The core of a servo rotor is 72 mm of stacked sheet in three equal packs. All packs are to use one sheet. Angles are about the shaft's axis.

- Shaft seat: 20.02 mm across, with two opposite keys 4 mm wide that stand 1.5 mm above a 20 mm circle. The core must grip the seat lightly, and goes on wet with retaining compound.
- Outside: six magnets a pack, 50 degrees each, with an inner radius of 18 mm. They are glued on and need something to place them.
- Each pack's magnets must lie 6.67 degrees further round than the last pack's, while the keys stay in line.
- Half a pole sends about 7.7 mWb per metre of length round the core between neighbouring magnets.
- Low inertia matters, and balance at 6,000 rpm.
- 576,000 sheets a year.

One sheet can serve three angles if it has three pairs of keyways. I set them 66.67 degrees apart, so turning a pack to its next pair steps its magnets by the skew. Each pair is opposite, which suits the two keys and keeps the sheet balanced.

Keyways are 4.1 mm wide and 1.8 mm deep. That leaves 6.2 mm of iron outside them, and 7.7 / 6.2 = 1.2 T, so the magnetic path isn't starved.

Six ribs, 2.6 mm wide and 0.8 mm high, stand in the gaps between magnets and place them for gluing. Six 3.5 mm holes lie under the magnets' middles, where little flux runs round the core, and take out some inertia.

The bore is 20 mm, a light press of 0.02 in the middle of its tolerance. That is 0.03 either way, so the tightest bore has a press of 0.05 and the widest 0.01 of play: there the press alone doesn't grip, and the retaining compound has to hold the core. At this number it is stamped in a progressive die from 0.5 mm M400-50A, 48 sheets to a pack.

The model, in build123d:

```python
"""Rotor lamination."""

from build123d import *

SLOTS = 18
POLES = 6
SHEET_T = 0.5
CORE_BORE = 20
CORE_D = 36
RINGS = 3
SKEW = 360 / SLOTS / RINGS
NIB_W, NIB_H, LIGHT_D, LIGHT_PCD = 2.6, 0.8, 3.5, 29.4
CORE_KEY = (4, 70)
HUB_KEY_DEPTH = 1.8
KEY_PLAY = 0.1
KEYWAY_R = 0.3
KEY_ANGLES = [(k + 0.5) * 360 / POLES + SKEW * (k - 1) for k in range(RINGS)]

with BuildPart() as lamination:
    with BuildSketch():
        Circle(CORE_D / 2)
        with PolarLocations(CORE_D / 2, POLES, 180 / POLES):
            Rectangle(2 * NIB_H, NIB_W)
        Circle(CORE_BORE / 2, mode=Mode.SUBTRACT)
        with PolarLocations(LIGHT_PCD / 2, POLES):
            Circle(LIGHT_D / 2, mode=Mode.SUBTRACT)
        for angle in KEY_ANGLES:
            RectangleRounded(CORE_BORE + 2 * HUB_KEY_DEPTH, CORE_KEY[0] + KEY_PLAY, KEYWAY_R, rotation=angle, mode=Mode.SUBTRACT)
    extrude(amount=SHEET_T)

result = lamination.part
```
